A variable air capacitor in an RF matching network turns 23 half-round aluminium blades between fixed ones. This part keeps each rotor blade at its distance from the next.

- **Blades:** 45 mm radius, 1 mm sheet whose true thickness varies by batch. Their pitch is 3.5 mm. Each has a round hub, 16 mm across, centred on the shaft.
- **Shaft:** 8 mm diameter, with a flat that keys the blades. Everything slides on from one end.
- **Fixed blades:** they run midway between the rotor blades with 0.75 mm of air on each side. Their inner edge lies 12 mm from the shaft's axis.
- **Clamping:** an M8 nut presses the whole stack together. The joints carry RF current, up to 27 A for the full stack.
- **Surroundings:** dry, filtered air; half turns at 60 degrees a second.
- **Quantity:** 22 in each machine, 880 a year.

The pitch less the sheet gives the length: 3.5 − 1 = 2.5 mm. Errors add up along the stack: 0.02 mm on each of 22 spacers would move the last blade 0.44 mm, more than half its air gap. So the part is turned, and its length is faced to suit the measured sheet.

The bore is 8.2 mm and slides over the shaft. It is plain, because only the blades need the flat. The outside is 12 mm, which leaves a wall of 1.9 mm, lies wholly on the blade's hub and stays 6 mm from the fixed blades.

Aluminium 6061-T6 conducts well and makes no joint of unlike metals with the blades. The spacers are tumbled, because a burr tilts a blade: 0.05 mm at one edge of the face can move the rim by 0.05 × (45 + 6)/12 = 0.21 mm.

The part in OpenSCAD (millimetres):

```openscad
// Short rotor spacer.

$fn = 96;

BLADE_PITCH = [3.5, 8];
BLADE_T = 1;
SHAFT_D = 8;
ROTOR_SPACER = [12, SHAFT_D + 0.2];
SPACER_L = [for (pitch = BLADE_PITCH) pitch - BLADE_T];
eps = 0.01;

// A round along z.
module rod(d, start, end) {
    translate([0, 0, start])
        cylinder(d = d, h = end - start);
}

// Plain spacers, bushes, washers and tubes.
module ring(outside, inside, length) {
    difference() {
        rod(outside, 0, length);
        rod(inside, -eps, length + eps);
    }
}

module rotor_spacer(k) {
    ring(ROTOR_SPACER[0], ROTOR_SPACER[1], SPACER_L[k]);
}

rotor_spacer(0);
```
